A motor rotor of about 1.2 kg turns at up to 4,000 rpm and needs a place at each end where metal can be removed to balance it. The piece goes on a ground shaft seat 25.04 mm in diameter, against the end of a 40 mm steel core whose magnets reach 46.4 mm, and 5 mm of seat is free in front of the core and 6 mm behind it. Windings begin 26.4 mm from the axis. It must stay tight up to 120 °C and must not lead the magnets' flux across their ends. The yearly need is 800.

Steel would short the flux at the magnets' ends, so the ring is turned from 6061-T6, which is non-magnetic and easy to drill.

Aluminium outgrows the steel shaft by about 25 x 11e-6 x 100 = 0.028 mm between 20 and 120 °C. The bore is therefore 24.97 mm, 0.07 mm tight when cold, and about 0.04 mm remains when hot. A 0.5 mm chamfer at both ends of the bore starts it on the seat either way round.

The outside is 46.4 mm, flush with the magnets. That puts the balancing metal as far out as they reach and leaves over 3 mm to the windings. The ring is 5 mm thick, which fills the seat in front and leaves 1 mm of it bare behind. The balancing holes must be blind, since the core and the brittle magnets lie right against the ring. One 5 mm hole at a radius of 20 mm, 3 mm deep at full width, removes 0.19 g with its point, a correction of about 3.7 g mm. The point of a 118° drill ends 4.5 mm deep and leaves 0.5 mm of ring under it.

The part in CadQuery (millimetres):

```python
"""Large balance ring."""

import cadquery as cq

EDGE = 0.5  # chamfer
AIR_GAP = 0.5
BAND_T = 0.3
RING_T = 5

# Stator and rotor
bore_d = 48
seat_d = 25
balance_bore = seat_d - 0.03  # tighter than the core, since aluminium grows more than the shaft
magnet_d = bore_d - 2 * (AIR_GAP + BAND_T)

ring = (
    cq.Workplane("XY")
    .circle(magnet_d / 2)
    .circle(balance_bore / 2)
    .extrude(RING_T)
    .edges(cq.selectors.RadiusNthSelector(0))
    .chamfer(EDGE)
)

result = ring
```
